A worm reducer is bolted between two walls of a welded frame. So that it can slide in, there is 1 mm of room left on its inner side, and this part fills it before the bolts are drawn up.

The faces to be filled are round, 116 across. Four M8 bolts on a 95 circle pass through, at 45 degrees to the horizontal. On the axis, a fitter must reach a bolt with a 44 mm washer through the gap. The part goes in from the rear when the reducer already stands in place, with no room for fingers between the faces.

It carries clamping pressure only, in a damp, dusty place. 400 a year are needed.

The gap sets the thickness, so the same outline is laser-cut flat from cold-rolled DC01 in 0.5, 0.8, 1, 1.2 and 1.5 mm. The 1 mm shim alone would suit only the nominal gap: welding can move the walls some tenths closer or further apart, and then it will not go in, or leaves a gap that the bolts close by bending the wall. The fitter measures the gap with a feeler gauge and takes the thickest that slides in, which leaves no more than about 0.3 for the 2 mm sheet of the inner wall to give. The program below builds all five, and shows the 1 mm one as its result. The disc is 116 across, so the clamped face is backed right to its edge.

The bolt holes are 11 for M8, because the shim has to line up with two walls that welding may have shifted. The middle is open to 50, which lets the 44 washer and its bolt through with 3 to spare all round.

A tab 30 wide stands out by 10 at one side. The fitter holds the shim by it while sliding it in, and can pull it out again later. Zinc plating keeps it from rusting fast between the faces.

CAD program (CadQuery, mm):

```python
"""Reducer shim."""

import cadquery as cq

CLEAR = {3: 3.4, 4: 4.5, 5: 5.5, 6: 6.6, 8: 9, 10: 11, 12: 13}  # clearance holes
WASHER_D = 44
REDUCER_PCD = 95
FLANGE_D = 116
SHIM_T, SHIM_TAB = 1, (10, 30)  # the reducer slides in with this play, and a shim fills it
SHIM_SIZES = (0.5, 0.8, 1, 1.2, 1.5)  # thicknesses to choose from, since welding moves the walls


def make_reducer_shim(t):
    tab = (
        cq.Workplane("XY", origin=(FLANGE_D / 2, 0, 0))
        .rect(2 * SHIM_TAB[0], SHIM_TAB[1])
        .extrude(t)
        .edges("|Z")
        .fillet(4)
    )  # to hold it by
    return (
        cq.Workplane("XY")
        .circle(FLANGE_D / 2)
        .extrude(t)
        .union(tab)
        .faces(">Z")
        .workplane(origin=(0, 0, 0))
        .hole(WASHER_D + 2 * 3)
        .polarArray(REDUCER_PCD / 2, 45, 360, 4)
        .hole(CLEAR[10])
    )


shims = {t: make_reducer_shim(t) for t in SHIM_SIZES}

result = shims[SHIM_T]  # the one for the nominal gap
```
